Between a gear motor and the lifting nut of a small press runs a pinion, 300 a year, that meets a wheel of module 1.5 with 58 teeth at 57 mm centres and passes 3.84 N m at full force and 4.6 in a fault, in grease. Measured up from the lower face of the lower of two 17 x 26 x 5 bearings, the upper one starts at 26.5 mm and the wheel's 12 mm wide teeth at 12.5, while a fixed flange comes within 14.5 mm of the axis up to height 9.5. The motor's 10 mm shaft enters from below to height 19.5 with a 3 x 3 x 16 key, and must pull out downward when the motor is changed, leaving the pinion in its bearings.

The centres leave one answer for the teeth: 2 × 57 / 1.5 − 58 = 18. They push with 3.84 / 0.0135 = 284 N, which bends them at about 284 / (12 × 1.5 × 0.31) = 51 MPa. Wear matters more than strength, so the part is 42CrMo4, hobbed and then nitrided on the teeth.

The teeth are 14 mm wide, 1 mm beyond the wheel at each side, so small errors in height cost no contact. They start at 11.5 mm, 2 above the fixed flange, which their 15 mm tip radius would otherwise strike.

A 17 mm journal at each end carries a bearing against a 19 mm shoulder. The tooth force goes into these two bearings and not into the motor's shaft.

The bore is 10.04 mm, a sliding fit, and the keyway is broached from end to end, so shaft and key draw out downward. Bore and journals are ground last.

The model, in CadQuery:

```python
"""Pinion."""

import math
import cadquery as cq

EDGE = 0.5
ROOT_R = 0.5  # inside corners of hardened pieces
FOOT_H = 12
CABINET_H = 150
BASE_Z = FOOT_H + CABINET_H
MODULE = 1.5
PINION_TEETH = 18
BACKLASH = 0.1
WHEEL_T = 12
WHEEL_Z = BASE_Z - 2 - WHEEL_T
CASE_H = 30
CASE_FLOOR = 8
CASE_Z = BASE_Z - CASE_H
MOTOR_SHAFT = 10
BALL_BORE = 17
BALL_H = 5
BALL_PRESS = 0.01
BALL_SEAT_H = 4.5
PINION_T, PINION_HUB_D, PINION_BORE, PINION_KEY = 14, 19, MOTOR_SHAFT + 0.04, (3, 16, 1.8, 1.4)
PINION_Z = CASE_Z + CASE_FLOOR - BALL_SEAT_H
PINION_L, PINION_TEETH_H = BASE_Z + BALL_H - PINION_Z, WHEEL_Z - (PINION_T - WHEEL_T) / 2 - PINION_Z


def gear_outline(teeth, z):
    """Involute teeth of 20 degrees, one of them on +x, drawn at height z."""
    pitch, pressure = MODULE * teeth / 2, math.radians(20)
    base, root, tip = pitch * math.cos(pressure), pitch - 1.25 * MODULE, pitch + MODULE
    start = max(base, root)

    def polar(r, angle):
        return r * math.cos(angle), r * math.sin(angle)

    def flank(r, tooth, side):
        roll = math.acos(min(base / r, 1))
        half = (math.pi * MODULE - BACKLASH) / (4 * pitch) + math.tan(pressure) - pressure - math.tan(roll) + roll
        return polar(r, 2 * math.pi * tooth / teeth + side * half)

    radii = [start + (tip - start) * i / 4 for i in range(5)]
    outline = cq.Workplane("XY", origin=(0, 0, z)).moveTo(*flank(root, 0, -1))
    for k in range(teeth):
        if root < base:
            outline = outline.lineTo(*flank(base, k, -1))
        outline = outline.spline([flank(r, k, -1) for r in radii[1:]], includeCurrent=True)
        outline = outline.threePointArc(polar(tip, 2 * math.pi * k / teeth), flank(tip, k, 1))
        outline = outline.spline([flank(r, k, 1) for r in radii[-2::-1]], includeCurrent=True)
        if root < base:
            outline = outline.lineTo(*flank(root, k, 1))
        outline = outline.threePointArc(polar(root, 2 * math.pi * (k + 0.5) / teeth), flank(root, k + 1, -1))
    return outline.close()


shaft = cq.Workplane("XY").circle((BALL_BORE + BALL_PRESS) / 2).extrude(PINION_L)
# shoulders of the inner rings
hub = cq.Workplane("XY", origin=(0, 0, BALL_H)).circle(PINION_HUB_D / 2).extrude(PINION_L - 2 * BALL_H)

pinion = (
    gear_outline(PINION_TEETH, PINION_TEETH_H)
    .extrude(PINION_T)
    .union(shaft)
    .union(hub)
    .cut(cq.Workplane("XY").circle(PINION_BORE / 2).extrude(PINION_L))
)
pinion = pinion.faces("<Z").edges().chamfer(EDGE)
pinion = pinion.faces(">Z").edges(cq.selectors.RadiusNthSelector(1)).chamfer(EDGE)

# the hub's rims on both sides of the teeth
pinion = pinion.edges(
    cq.selectors.BoxSelector((-1, -1, PINION_TEETH_H - 0.1), (1, 1, PINION_TEETH_H + PINION_T + 0.1))
).fillet(ROOT_R)

# DIN 6885
keyway = cq.Workplane("XY").box(
    MOTOR_SHAFT / 2 + PINION_KEY[3], PINION_KEY[0], PINION_L, centered=(False, True, False)
)
result = pinion.cut(keyway)
```
